A small drone films through an opening in its rounded nose, and this part closes that opening against dust and fingers while hiding the camera from view. Take the camera's tilt axis as datum: the nose is a sphere of 30 mm radius about it, running into an upright cylinder of the same radius above; the opening is 17 mm wide in front, narrows by 0.6° a side to 16.2 mm near its rear end, has a round top 11 mm above the axis, and runs down and under the nose to 12 mm behind the axis. A ledge 1.2 mm wide lies 1.8 mm below the outer surface along the front part of the opening, and the lens, whose rim swings at 26.3 mm radius, looks from dead ahead to straight down. It is used outdoors and carried in a rucksack; 20,000 are needed a year.

The lens turns about the centre of the nose, so I make both faces concentric, with radii of 30 and 28.2 mm. Over the spherical part the lens then looks through the same 1.8 mm at every angle. The outside lies flush with the nose, the inside rests on the ledge, and the lens rim keeps 1.9 mm of air.

Smoked polycarbonate hides the camera and stands knocks in a bag. Bare, it would soon scratch there, and in time yellow in the sun, right in front of the lens, so I have the outside sprayed with a clear, UV-resistant hard coat, 5 to 10 µm thick, which slows both. The inside is masked meanwhile, so that the glue meets bare polycarbonate. The window is injection moulded in polished steel. The long curve decides how the mould opens: I draw it along a line 55° below the horizon, near the middle of the arc, so that neither end stands parallel to the draw.

The edge follows the opening with a gap of 0.1 mm all round. That leaves room for the glue on the ledge and still looks closed.

The part in build123d (millimetres):

```python
"""Window.

The nose and the slot are drawn upright, with z = 0 at the nose's lowest point, 30 below the tilt axis, and the front toward -y.
The finished part has its origin at the nose's centre, on the tilt axis, and its z axis along the draw, 55 degrees below the horizon.
The hard coat on the outside, 0.01 thick at most, is not drawn.
"""

import functools
from build123d import *

EX = Vector(1, 0, 0)
EY = Vector(0, 1, 0)
DRAFT = 0.6  # degrees, on moulded walls
WALL = 1.8
NOSE_R = 30  # the lower body and its hemisphere; the camera tilts about its centre
SLOT_W, SLOT_TOP = 17, 41
SLOT_BACK = 12  # the slot runs on past the bottom, for the view straight down


def front_plane(y=0, x=0, z=0):
    """Sketches on it read x and z, and grow toward the front."""
    return Plane(origin=(x, y, z), x_dir=EX, z_dir=-EY)


@functools.cache
def nose(inset):
    """The hemisphere and a length of the lower body, shrunk by inset."""
    r = NOSE_R - inset
    with BuildPart() as body:
        with BuildSketch(Plane.XZ.rotated((0, 0, 30))):
            with BuildLine():
                RadiusArc((0, inset), (r, NOSE_R), -r)
                Polyline((r, NOSE_R), (r, 2 * NOSE_R), (0, 2 * NOSE_R), (0, inset))
            make_face()
        revolve(axis=Axis.Z)
    return body.part


@functools.cache
def camera_slot(grown):
    """The room of the camera slot, grown all round; it narrows toward the rear by its draft."""
    width, back = SLOT_W + 2 * grown, SLOT_BACK + grown
    with BuildPart() as slot:
        with BuildSketch(front_plane(-NOSE_R - 1, 0, SLOT_TOP + grown - 35)):
            SlotOverall(70, width, rotation=90)
        extrude(amount=NOSE_R + 1 + back + 1, dir=EY, taper=DRAFT)
        with BuildSketch(Plane.XY.offset(-2)):
            with Locations((0, back - 40)):
                SlotOverall(80, width + 2, rotation=90)
        extrude(amount=SLOT_TOP + 10, mode=Mode.INTERSECT)
    return slot.part


WINDOW_PLACE = Pos(0, 0, NOSE_R) * Rot(145, 0, 0)  # the window's z axis leaves it square to the middle of its arc

with BuildPart() as window:
    add(WINDOW_PLACE.inverse() * nose(0))
    add(WINDOW_PLACE.inverse() * nose(WALL), mode=Mode.SUBTRACT)
    add(WINDOW_PLACE.inverse() * camera_slot(-0.1), mode=Mode.INTERSECT)

result = window.part
```
